A plug-in data logger connects under the floor of a sealed outdoor inverter. Its socket sits on a small plate that covers an aperture in the floor, and the joint between plate and floor has to keep out dust and water jets (IP65).

From the aperture's middle, with x across and y along it:

- The aperture is 16 × 72 mm, with corners of R3. Socket, nuts and wires fill it and must stay free.
- The plate is 40 × 80 mm, with corners of R4.
- Four spacer rings, 5 mm across and 2 mm high, stand at (±15, ±35) round the plate's screws. They set the gap between plate and floor.
- Both faces are flat and powder coated.
- The seal must stay with the plate while it is offered up from below.
- Air is at -40 to 60 °C.

Plan for 50,000 pieces a year.

Between two flat coated faces with a fixed gap, a flat foam gasket needs no groove. It is cut from soft adhesive-backed EPDM foam on a steel-rule die and stuck to the plate, so it can't drop off during fitting from below. The foam is closed-cell, so water can't soak through it, and EPDM stays flexible from -40 to 60 °C. The adhesive must be rated for the same range.

The gap is 2 mm and the foam 3 mm, so it is squeezed by 33%. The spacer rings take the screws' force, and overtightening can't crush the foam.

The outline follows the plate, 40 × 80 mm, and the opening follows the aperture, 16 × 72 mm. That gives a sealing width of 12 mm along the sides and 4 mm at the ends. Four 5 mm holes let the spacers through to both faces. They lie beside the opening with 4.5 mm of foam between, so water that creeps in along a screw still meets a seal before the aperture.

The part in build123d (millimetres):

```python
"""Logger gasket."""

from build123d import *

THIN_FOAM_T = 3
LOGGER_W = 40
LOGGER_L = 80
LOGGER_PORT = (16, 72)
LOGGER_SPACER_D = 5
LOGGER_SCREWS = [(x, y) for x in (-15, 15) for y in (-35, 35)]
CUT = Mode.SUBTRACT

with BuildPart() as gasket:
    with BuildSketch():
        RectangleRounded(LOGGER_W, LOGGER_L, 4)
        RectangleRounded(*LOGGER_PORT, 3, mode=CUT)
        with Locations(LOGGER_SCREWS):
            Circle(LOGGER_SPACER_D / 2, mode=CUT)
    extrude(amount=THIN_FOAM_T)

result = gasket.part
```
